Four leads leave a watertight electronics case in a leg prosthesis through one opening, and this piece closes it round them; 1,000 a year. The opening is in a wall 1.5 mm thick: 27 mm wide at its floor with 1 mm corners, 27.6 mm at the top, 5.5 mm high, and open upward, where a foam gasket and lid press down. Measured from the opening's middle, the leads come from plugs at −12.7, −1.3, 8 and 12.4 mm, and are 1.4, 3, 1.4 and 2.4 mm thick in that order. The plugs are larger than the leads and already fitted; the leads hardly move, but the case must stand immersion.

The plugs can't pass through a hole that fits their lead, so each lead has to enter from the side. I cut the seal from 1.5 mm nitrile sheet, as thick as the wall, and give each hole a 0.2 mm slit up to the open edge. The leads are laid in from above, and the lid's gasket then covers the slits' upper ends.

Each hole has the size of its lead. Their centres lie 2.6 mm below the top edge, which leaves 1.4 mm of rubber under the thickest lead. They stand at −11, −3, 7 and 11 mm: close to their plugs, but far enough apart for at least 2.1 mm of rubber between neighbours.

The outline copies the opening, so the seal drops in from above and is bonded. Flat sheet and one outline need only a simple cutting die. A single blade in it parts each slit and takes out no rubber; the 0.2 mm is only how the slit is drawn. A hole of the lead's own size doesn't squeeze it, and the gasket doesn't reach down into the slits. So against immersion each lead is bedded in sealant all round in its hole, and its slit is stuck shut with the same, before the lid goes on.

The part in build123d (millimetres):

```python
"""Cable seal. Slit toward the lid, so that the leads are laid in with their plugs on.

x = 0 is the opening's middle; y runs up from the underside of the case, 5.5 below the opening's floor; z runs outward through the wall."""

import math
from build123d import *

CASE_H = 11
CASE_WALL = 1.5
CABLE_SLOT_W, CABLE_SLOT_Z, LEAD_D, LEAD_Z, SLIT = 27, 5.5, 1.4, 8.4, 0.2
LANES = {"angle sensor": (-11, LEAD_D), "damper": (-3, 3), "coil": (7, LEAD_D), "tube": (11, 2.4)}  # x and diameter of the leads in the cable seal
CUT = Mode.SUBTRACT


def outline(points, plane=Plane.XY):
    """A face through the corners (u, v); a third number rounds that corner."""
    at, corners = [Vector(*p[:2]) for p in points], []
    for k, p in enumerate(points):
        if len(p) < 3 or not p[2]:
            corners.append([at[k]])
            continue
        a, b = (at[k - 1] - at[k]).normalized(), (at[(k + 1) % len(at)] - at[k]).normalized()
        half = math.acos(a.dot(b)) / 2
        leg = p[2] / math.tan(half)
        corners.append([at[k] + a * leg, at[k] + (a + b).normalized() * (p[2] / math.sin(half) - p[2]), at[k] + b * leg])
    edges = []
    for this, following in zip(corners, corners[1:] + corners[:1]):
        if len(this) == 3:
            edges.append(Edge.make_three_point_arc(*this))
        if (this[-1] - following[0]).length > 1e-6:
            edges.append(Edge.make_line(this[-1], following[0]))
    face = Face(Wire(edges))
    return plane.from_local_coords(face if face.normal_at().Z > 0 else -face)


def mirrored(points):
    """The corners of a right half, followed by those of the left."""
    return [*points, *[(-p[0], *p[1:]) for p in reversed(points) if p[0]]]


CABLE_SLOT = mirrored([(CABLE_SLOT_W / 2, CABLE_SLOT_Z, 1), (CABLE_SLOT_W / 2 + 0.3, CASE_H)])

with BuildPart() as seal:
    with BuildSketch():
        add(outline(CABLE_SLOT))
        for x, d in LANES.values():
            with Locations((x, LEAD_Z)):
                Circle(d / 2, mode=CUT)
                Rectangle(SLIT, 5, align=(Align.CENTER, Align.MIN), mode=CUT)
    extrude(amount=CASE_WALL)

result = seal.part
```
